In a robot's bending wrist each gimbal ring tilts round a hollow cup. Datum: the gimbal's centre, z toward the middle of the wrist.

- The cup is fixed at z = −40 to a plate with a round 22 mm spigot, 2 mm high. Four M4 screws come through the plate on a 34 mm circle, at 45° to x and y.
- The ring tilts ±44° on 6 mm pins along x, in bushes of 8 mm with 1 mm flanges. Its inner faces are at x = ±28, y = 31 and y = −25, but from x = ±12 outward the lower one steps in to y = −16.5; it is 12 mm wide.
- A link, with a head 14.6 mm across, is pinned at y = 24 by a 5 mm pin in 7 mm sleeves.
- A universal joint, 20 mm across, turns inside and bends 44° at the centre. A 4 mm pin must be pressed through it at z = −19 after assembly.

Bending moment 25 N m at peak. 600 a year.

A narrow neck with a 21 mm bore has to carry 25 N m, and it needs a cross hole for the joint's pin. That asks for 42CrMo4. The hole is 8 mm: the pin goes in at one side, and an anvil backs the joint through the other. The 26 mm neck keeps about 600 mm³ of section modulus there, so it sees 42 MPa. It is weakest a little higher, at z = −17.5, where the milled cup has lost all below y = −7 and the hole still cuts the sides: about 270 mm³, and 93 MPa. Quenched and tempered, the steel yields at about 650 MPa, so the neck holds.

Most of the shape is round and turned. A 41 mm flange with four M4 threads sits over the spigot. Toward the ring the neck opens into a flared cup that gives the bent joint room.

Milling then trims the cup. Its flanks stand at x = ±27, which leaves 1 mm for the bush flanges. On the +y side a horn reaches 29.5 mm, just inside the ring, with a 15.4 mm slot for the link. The other side is cut away at y = −7, where the ring comes closer.

The model, in CadQuery:

```python
"""Knuckle. A cup inside each gimbal ring: z toward the other gimbal, x the ring's pins, y the horn for the link."""

import math
import cadquery as cq

PRESS = 0.02


def polar(pcd, count, start=0):
    return [(pcd / 2 * math.cos(math.radians(start + 360 * k / count)), pcd / 2 * math.sin(math.radians(start + 360 * k / count))) for k in range(count)]


PIVOT_SEAT = 8
RING_SIDE = 28
RING_WIDTH = 12
KNUCKLE_LENGTH, KNUCKLE_CUP, KNUCKLE_HALF, KNUCKLE_BORE, KNUCKLE_HOLES = 40, 17, RING_SIDE - 1, 21, polar(34, 4, 45)
HORN = 24
HORN_HALF = 15
HORN_SLOT = 7.7
SLEEVE_D = 7
YOKE_PIN = 19
BASE_BEARING, PILOT = (10, 22, 6), 2


def mirrored(corners):
    """Half an outline, and its mirror image in u."""
    return corners + [(-u, v) for u, v in corners[::-1]]


def cross_pin(y, z, d):
    """A pin along x, right through the knuckle."""
    return cq.Workplane("YZ").center(y, z).circle(d / 2).extrude(30, both=True)


def knuckle_blank():
    end, front, pilot = -KNUCKLE_LENGTH, RING_WIDTH / 2, BASE_BEARING[1] + 0.02
    # corners (diameter, z)
    profile = [(pilot, end), (41, end), (41, end + 5), (26, end + 5), (26, -KNUCKLE_CUP), (41, -KNUCKLE_CUP), (67, -4), (67, front),
               (44, front), (30, -1), (28, -8), (KNUCKLE_BORE, -13), (KNUCKLE_BORE, end + PILOT), (pilot, end + PILOT)]
    return cq.Workplane("XZ").polyline([(d / 2, z) for d, z in profile]).close().revolve(360, (0, 0), (0, 1))


floor = (0, 0, -KNUCKLE_CUP - 0.5)
flank = (
    cq.Workplane("XY", origin=floor)
    .polyline(mirrored([(KNUCKLE_HALF, -7), (KNUCKLE_HALF, 14), (HORN_HALF, 26), (HORN_HALF, HORN + 5.5)]))
    .close()
    .extrude(KNUCKLE_LENGTH)
    .edges("|Z and >>Y[-3]")
    .fillet(6.2)
)
surround = cq.Workplane("XY", origin=floor).circle(80 / 2).extrude(KNUCKLE_LENGTH).cut(flank)

horn_slot = (
    cq.Workplane("XZ", origin=(0, 8.5, 0))
    .polyline(mirrored([(HORN_SLOT, -11), (HORN_SLOT, -1), (HORN_SLOT + 8, 6.8)]))
    .close()
    .extrude(-HORN)
    .edges("|Y and <Z")
    .fillet(3.2)
)

base_holes = cq.Workplane("XY", origin=(0, 0, -KNUCKLE_LENGTH)).pushPoints(KNUCKLE_HOLES).circle(4 / 2).extrude(5)

knuckle = (
    knuckle_blank()
    .cut(surround)
    .cut(horn_slot)
    .cut(cross_pin(HORN, 0, SLEEVE_D - PRESS))
    .cut(cross_pin(0, 0, PIVOT_SEAT))
    .cut(cross_pin(0, -YOKE_PIN, PIVOT_SEAT))  # lets the yoke's pin in at one side, and the anvil that backs the yoke at the other
    .cut(base_holes)
)

result = knuckle
```
